One pin design is to do two jobs in a die that bends and cuts off small covers of 0.4 mm steel, at 120 strokes a minute.

**Lifting.** Two pins push the bent cover 4 mm up from the face of a bending insert. The insert is 25 mm thick, with 6.04 mm holes. Under it is a bore, 10.5 mm wide for the first 20 mm and 10.2 mm below that, and a spring seat 62 mm below the insert's back. The spring is 9.5 mm outside, 72 mm free and 6 N/mm. At the bottom of the stroke the pin is pressed flush.

**Shedding.** Two pins push the oiled cover off the cut-off punch, and stand 1 mm out of its face. Their holes are 6.04 mm for the first 28 mm from that face, then 10.5 mm for 35.5 mm up to the spring's seat. This spring is 9.5 mm outside, 40 mm free and 2 N/mm.

The pins must stay captive and must not mark the cover. Four go into each die, 48 a year.

Both jobs come to the same length: 25 + 4 = 29 mm for lifting, 28 + 1 = 29 mm for shedding. So one headed pin serves all four places.

It is turned from O1, then hardened and ground, since it slides at every stroke. The 6 mm shank has 0.02 mm play a side. The 10 mm head can't pass the 6.04 mm hole, and gives the 9.5 mm spring a full seat.

The head is 4 mm high, which sets the preload:

- lifting: 62 − 4 = 58 mm of room, (72 − 58) × 6 = 84 N
- shedding: 35.5 − 4 = 31.5 mm of room, (40 − 31.5) × 2 = 17 N

The tip has a 0.5 mm chamfer, which leaves a flat 5 mm across. Pressed flush, the lifting spring gives 18 × 6 = 108 N, or 108 / 19.6 = 5.5 N/mm² on the cover. That is far too little to dent steel.

The part in build123d (millimetres):

```python
"""Ejector pin."""

from build123d import *

LIFT = 4
DIE_T = 25
LIFTER_HEAD_D = 10
LIFTER_HEAD_H = 4
EJECTOR_D = 6
EJECTOR_L = DIE_T + LIFT


def turned_part(profile):
    """Revolves a profile of (diameter, z) corners about z."""
    with BuildSketch(Plane.XZ) as sketch:
        Polygon(*[(d / 2, z) for d, z in profile], align=None)
    revolve(sketch.sketch, Axis.Z)


with BuildPart() as part:
    turned_part([(0, -LIFTER_HEAD_H), (LIFTER_HEAD_D, -LIFTER_HEAD_H), (LIFTER_HEAD_D, 0), (EJECTOR_D, 0), (EJECTOR_D, EJECTOR_L - 0.5),
                 (EJECTOR_D - 1, EJECTOR_L), (0, EJECTOR_L)])

result = part.part
```
